The cover of a transformer tank is bolted to a rim round the top of the walls. I need the bar for the long sides, 80 a year.

Datums are the wall's outer face and the tank's middle. The wall is 2,290 mm long and ends level with the rim's top. On the rim lie, going outward, the gasket from 0 to 30 mm, the M12 bolts at 45 mm, and a stop bar from 62 to 78 mm. Eighteen bolts stand 140 mm apart, the outermost 1,190 mm from the middle. The bars across the tank's ends are 880 mm long and leave the corners to yours.

Ribs and brackets meet the underside. On one side, earth links need bare metal underneath round the bolts at 1,050 mm.

Oil may press on the cover with 0.55 bar, shared by 50 bolts. The welded tank stands outdoors.

Gasket, bolts and stop lie side by side and end 78 mm from the wall, so the bar is 80 mm wide. It is 2,450 mm long and fills both corners. The end bars then butt against it squarely, with no mitres to fit.

The oil lifts the cover with 0.055 MPa × 2,290 × 880 mm = 111 kN, or 2.2 kN a bolt on average. The long sides carry more, as each bolt there holds a strip that reaches to the cover's middle: 0.055 MPa × 140 × 440 mm = 3.4 kN. Acting 45 mm from the wall, that bends a 140 mm length of 16 mm bar with 3,400 × 45 / (140 × 16² / 6) = 26 MPa. The gasket's own squeeze comes on top, and S355 leaves ample room for it.

The holes are 14 mm for M12 bolts. The 2 mm of play lets the cover go on although the frame moves a little as it is welded.

The bar is sawn from stock flat and drilled, and its ends are deburred. It is painted after welding, with the spots for the earth links masked.

CAD program (CadQuery, mm):

```python
"""Long rim bar, with its underside on z = 0 and the tank's middle at x = 0.
The edge at y = -RIM_W / 2 meets the wall's outer face; +y points away from the tank."""

import cadquery as cq

EDGE_BREAK = 0.5
TANK_L = 2290
RIM_W = 80
RIM_T = 16
BOLT_OUT = 45
BOLTS_ALONG = 18

result = (
    cq.Workplane("XY")
    .box(TANK_L + 2 * RIM_W, RIM_W, RIM_T, centered=(True, True, False))
    .faces("|X")
    .edges()
    .chamfer(EDGE_BREAK)
    .faces(">Z")
    .workplane(origin=(0, BOLT_OUT - RIM_W / 2, 0))
    .rarray((TANK_L + 2 * BOLT_OUT) / (BOLTS_ALONG - 1), 1, BOLTS_ALONG, 1)
    .hole(14)
)
```
